We need the piece that joins a robot's tool stack to a bought quick changer. Take the face toward the changer as datum.

The changer's head is 62 mm across. It has a centring spigot 19.96 mm across and 3 mm high, and four M5 threads 9 mm deep on a 52 mm circle, at 45° to the main axes. A feed-through block beside it covers x = -34.5 to -4.5 and y = -48 to -24 mm from the centre.

On the other side lies an 82 mm disc with a recess 40 mm across and 3 mm deep. Four M4 screws on a 72 mm circle, on the main axes, must pass through both pieces into the stack above. They are tightened from the changer's side with the changer already in place.

The worst load is 100 N sideways, 195 mm beyond the datum. It works in workshop air with some splashing. 200 a year.

The plate has to link two screw circles and two centrings, and the M4 screws must stay reachable beside the mounted changer.

It is turned from 6061, as everything but the holes is round, then drilled, and anodised against splashes. The outside is 82 mm, flush with the disc above. A 20 mm bore takes the changer's spigot. A 39.96 mm pilot, 2.5 mm high, enters the 3 mm recess without touching its bottom.

The two sets of screws go in from opposite faces. The M5 heads sink 6 mm into the upper face, so they are covered once the disc is on. The M4 heads sink 4.5 mm into the lower face; their counterbores start 32.25 mm from the centre, 1.25 mm outside the changer's head, and one passes its feed-through block by 0.75 mm.

At 15 mm thick, 9 mm of metal stays under the M5 heads and 10.5 mm under the M4 heads. At the upper face the load is 100 x 0.21 = 21 N m, which pulls an M4 screw with about 21 / 0.072 = 290 N.

The model, in build123d:

```python
"""Changer plate."""

from build123d import *

Z = Vector(0, 0, 1)
PITCH = {2: 0.4, 3: 0.5, 4: 0.7, 5: 0.8, 6: 1, 8: 1.25, 10: 1.5, 12: 1.75, 16: 2}
TAP_DRILL = {3: 2.5, 4: 3.3, 5: 4.2, 6: 5, 8: 6.8, 10: 8.5, 12: 10.2, 16: 14}
CLEAR = {3: 3.4, 4: 4.5, 5: 5.5, 6: 6.6, 8: 9}
COUNTERBORE = {3: 5.8, 4: 7.5, 5: 9, 6: 11, 8: 15}
SLIP = 0.04
LEAD_IN = 0.5
ISO_CIRCLE = 50
STACK_D = 82
STACK_CIRCLE = 72
STACK_PILOT = 40
CHANGER_PLATE = 15
HOLES = []  # the hole table of what has been built, for the drilling programs


def circle_of(diameter, count, z=0, start=0):
    return [Vector(diameter / 2, 0, z).rotate(Axis.Z, start + k * 360 / count) for k in range(count)]


def outline(plane, points):
    """A closed sketch through (u, v) corners; a third number chamfers that corner."""
    path = []
    for before, here, after in zip(points[-1:] + points[:-1], points, points[1:] + points[:1]):
        corner = Vector(here[:2])
        path += [corner + (Vector(other[:2]) - corner).normalized() * here[2] for other in (before, after)] if len(here) > 2 else [corner]
    if sum(a.cross(b).Z for a, b in zip(path, path[1:] + path[:1])) < 0:
        path.reverse()
    with BuildSketch(plane) as sketch:
        Polygon(*path, align=None)
    return sketch.sketch


def turned(*points, mode=Mode.ADD):
    """Revolves (diameter, z, chamfer) corners about z."""
    revolve(outline(Plane.XZ, [(p[0] / 2, *p[1:]) for p in points]), Axis.Z, mode=mode)


def holes(places, along, d, depth, tap=False, blind=False, ream=False, sink=0, bore=None, pitch=None):
    """Drills from each place along a direction ("in": toward the axis given with it). bore: a counterbore (diameter, depth). A blind hole ends in the drill's point."""
    tools = []
    drill = (d - pitch if pitch else TAP_DRILL[d]) if tap else d - 0.2 if ream else d
    reach = depth + (2 * (pitch or PITCH[d]) if tap else 1 if ream else 0) * blind
    mouth = [(bore[0], 0), bore, (d, bore[1])] if bore else [(sink, 0), (d, (sink - d) / 2)] if sink else [(d, 0)]
    tip = [(drill, depth), (drill, reach)] * (reach > depth) + [(0, reach + 0.3 * drill * blind)]
    tool = Solid.revolve(outline(Plane.XZ, [(u / 2, v) for u, v in [(0, 0), *mouth, (d, depth), *tip]]).face(), 360, Axis.Z)
    for at in map(Vector, places):
        way = (along[1] * at.dot(along[1]) - at).normalized() if isinstance(along, tuple) else along
        tools.append(Plane(at, z_dir=way).location * tool)
        HOLES.append(dict(at=at, along=way, d=d, depth=depth, drill=drill, reach=reach, tap=tap, blind=blind, ream=ream, sink=sink, bore=bore, pitch=pitch))
    add(tools, mode=Mode.SUBTRACT)


with BuildPart() as plate:
    turned((20, 0, LEAD_IN), (STACK_D, 0, LEAD_IN), (STACK_D, CHANGER_PLATE, LEAD_IN), (STACK_PILOT - SLIP, CHANGER_PLATE), (STACK_PILOT - SLIP, CHANGER_PLATE + 2.5, LEAD_IN), (20, CHANGER_PLATE + 2.5))
    holes(circle_of(STACK_CIRCLE, 4), Z, CLEAR[4], CHANGER_PLATE, bore=(COUNTERBORE[4], 4.5))
    holes(circle_of(ISO_CIRCLE + 2, 4, CHANGER_PLATE, 45), -Z, CLEAR[5], CHANGER_PLATE, bore=(COUNTERBORE[5], 6))

result = plate.part
```
